Each of a snow blower's six auger segments is driven by one sacrificial link, which must let go at about 70 N m when a stone jams the segment, and then leave it free to turn. The segment's hub is a tube of 28 mm outside and 23 mm inside, round a 20 mm shaft; a 6.2 mm hole runs straight through both, square to the axis. The user replaces the link outdoors, in gloves and without tools, and it mustn't shake out in wet, salty snow. With spares left aside, that makes 60,000 a year.

Breaking torque comes first. Between shaft and hub there is a 1.5 mm gap on each side, and that is where the pin should part, so that no stub bridges the two. Two grooves, 1.5 mm wide, lie exactly there: 2.5 and 24 mm below the head. Each leaves a 4 mm neck of 12.6 mm². At about 260 MPa in shear and 10.75 mm from the axis, they hold 2 × 12.6 × 260 × 10.75 ≈ 70 N m. A batch test must confirm the strength.

The rest of the pin is 6 mm thick, an easy fit in the hole. At 60,000 a year it is cold headed from soft C10C steel, then the necks are turned, a hole drilled and the pin plated. The 11 mm head stops it on one side. On the other, a 2.2 mm cross hole, 1.5 mm clear of the hub at its centre, takes a spring clip that fingers can pull. The tip is chamfered to find the holes.

The breaking torque also sets the place of the cross hole, 29.5 mm below the head. Round a clip of 1.8 mm wire the pin can slide out by 1.5 + 1.1 − 1.8 = 0.8 mm, which keeps 0.7 mm of each neck in its gap. With the hole at 32 mm, 4 mm clear of the hub, it could slide out by 3.3 mm, which takes both necks out of the 1.5 mm gaps; the full 6 mm section, 28.3 mm², then holds 2 × 28.3 × 260 × 10.75 ≈ 158 N m.

The part in OpenSCAD (millimetres):

```openscad
// Shear pin.

$fn = 96;

BORE = 20;
TUBE_D = 28;
SHEAR_D = 6;
SHEAR_NECK = 4;

SHEAR_L = 40;
SHEAR_HOLE = 29.5;
SHEAR_GROOVES = [TUBE_D / 2 - BORE / 2 - 1.5, TUBE_D / 2 + BORE / 2];

eps = 0.01;

function arc(centre, r, from, to, steps = 24) = [
    for (i = [0 : steps])
        let (a = from + (to - from) * i / steps)
        centre + r * [cos(a), sin(a)]
];

module pin() {
    rotate_extrude()
        polygon(concat(
            [
                [0, -SHEAR_L],
                [SHEAR_D / 2 - 0.6, -SHEAR_L],
                [SHEAR_D / 2, 1 - SHEAR_L],
                [SHEAR_D / 2, 0]
            ],
            arc([5.5 - 0.4, 0.4], 0.4, -90, 0),
            arc([5.5 - 1.2, 2.8 - 1.2], 1.2, 0, 90),
            [[0, 2.8]]
        ));
}

module groove() {
    translate([0, 0, -1.5])
        linear_extrude(1.5)
            difference() {
                circle(r = SHEAR_D);
                circle(d = SHEAR_NECK);
            }
}

difference() {
    pin();

    for (z = SHEAR_GROOVES)  // it breaks here, at about 70 Nm
        translate([0, 0, -z])
            groove();

    // close to the hub, so that the clip keeps the necks in their gaps
    translate([0, 0, -SHEAR_HOLE])
        rotate([0, 90, 0])
            cylinder(d = 2.2, h = SHEAR_D + 2 * eps, center = true);
}
```
